In a punch press, this rod links an eccentric shaft to the ram and pushes down with 196 kN, up to 283 times a minute, for 100 million strokes. Measured from the eccentric's axis, it holds a bronze bush of 170.09 mm outside diameter and 110 mm length, whose inner ring groove at mid-length has a 6 mm oil hole at top and bottom, and 200 mm below that axis a parallel wrist pin of 55 x 110 mm, which has a locking flat on one side, 35 to 49 mm from mid-length; on the pin hangs the ram's tongue, 56 mm thick, which rises 50 mm above the pin's axis and meets a shoulder 60 mm below it, while the rod swings 4.6° each way. Oil arrives at the top through a G1/8 fitting and must reach both the bush and a cup in the tongue's top; 60 rods are needed a year.

The ram's tongue has to swing on the wrist pin, so the lower end is a fork. I cast the rod in ductile iron, which stands repeated load better than grey iron. Cores form the large eye and the fork, and the pattern parts at mid-width with 1.5° of draft each way.

- **Large eye:** 240 mm outside at the parting, which leaves 33 to 35 mm round the 170 mm bore.
- **Cheeks:** each 26.9 mm thick, so the pin bears on them with 196,000 / (2 × 26.9 × 55) = 66 N/mm². They are milled 56.2 mm apart, for 0.1 mm of play on each side of the tongue.
- **Fork root:** 64 mm wide and left as cast. It lies 75 mm above the pin, and clears the tongue by 22 mm at full swing.
- **Lower end:** a radius of 55 mm clears the ram's shoulder by 5 mm.
- **Oil:** one 6 mm hole runs from the top through the eye to the fork root, and drips into the cup.
- **Pin:** an M10 set screw in one cheek bears on its flat.

The model, in CadQuery:

```python
"""Pitman. The origin lies on the eccentric's axis at mid-width; +Y points down, to the wrist pin."""

import math
import cadquery as cq

DRAFT = 1.5  # sand castings
PITMAN_L = 200
ECCENTRIC_D, PITMAN_W, WRIST_D, TONGUE_W, RAM_D = 150, 110, 55, 56, 110
BIG_END_D, OIL_HOLE = 240, 6
FORK_ROOT = 75
CHEEK_ROOT = 34
G18 = (9.73, 0.907)


def polar(r, angle):
    return r * math.cos(math.radians(angle)), r * math.sin(math.radians(angle))


def pitman_casting():
    """Parted in the middle of its width."""
    big, small = BIG_END_D / 2, RAM_D / 2
    lean = math.degrees(math.asin((big - small) / PITMAN_L))
    (x0, y0), (x1, y1) = polar(big, lean), polar(small, lean)
    half = (
        cq.Workplane("XY")
        .moveTo(-x0, y0)
        .threePointArc((0, -big), (x0, y0))
        .lineTo(x1, PITMAN_L + y1)
        .threePointArc((0, PITMAN_L + small), (-x1, PITMAN_L + y1))
        .close()
        .extrude(PITMAN_W / 2, taper=DRAFT)
    )
    return half.mirror("XY", union=True)


def pitman_fork():
    """The cored gap; only the cheeks beside the ram are milled."""
    core = (
        cq.Workplane("XY")
        .box(2 * RAM_D, FORK_ROOT - CHEEK_ROOT, 2 * 32)
        .translate((0, PITMAN_L - (FORK_ROOT + CHEEK_ROOT) / 2, 0))
        .edges("|X and <Y").fillet(12)
        .edges("|X and >Y").fillet(3)
    )
    cheeks = (
        cq.Workplane("XY")
        .box(2 * RAM_D, RAM_D + CHEEK_ROOT, TONGUE_W + 2 * 0.1)
        .translate((0, PITMAN_L + (RAM_D - CHEEK_ROOT) / 2, 0))
    )
    return core.union(cheeks)


w = PITMAN_W / 2

# eccentric bore, chamfered at both ends
body = (
    pitman_casting()
    .cut(cq.Workplane("XY").circle((ECCENTRIC_D + 20) / 2).extrude(w + 1, both=True))
    .faces("|Z")
    .edges(cq.selectors.BoxSelector((-1, -1, -w - 1), (1, 1, w + 1)))
    .chamfer(1)
)

# fork and wrist pin bore
body = body.cut(pitman_fork())
body = body.cut(cq.Workplane("XY", origin=(0, PITMAN_L, 0)).circle(WRIST_D / 2).extrude(w + 1, both=True))

# set screw M10
body = body.cut(cq.Workplane("YZ", origin=(0, PITMAN_L, 42)).circle(10 / 2).extrude(48))
body = body.cut(cq.Workplane("YZ", origin=(48, PITMAN_L, 42)).circle(12 / 2).extrude(22))

# the gate is milled off
body = body.cut(cq.Workplane("XY").box(2 * w, 2, 2 * w).translate((0, 1 - BIG_END_D / 2, 0)))

# G1/8 on a spot face, and the oil hole behind it
# the oil runs on through the fork's root and drips into the ram's cup
port = (0, 3 - BIG_END_D / 2, 0)
body = body.cut(cq.Workplane("XZ", origin=port).circle(16 / 2).extrude(6))
body = body.cut(cq.Workplane("XZ", origin=port).circle(G18[0] / 2).extrude(-10))
body = body.cut(cq.Workplane("XZ", origin=port).circle(OIL_HOLE / 2).extrude(-(PITMAN_L + BIG_END_D / 2)))

result = body
```
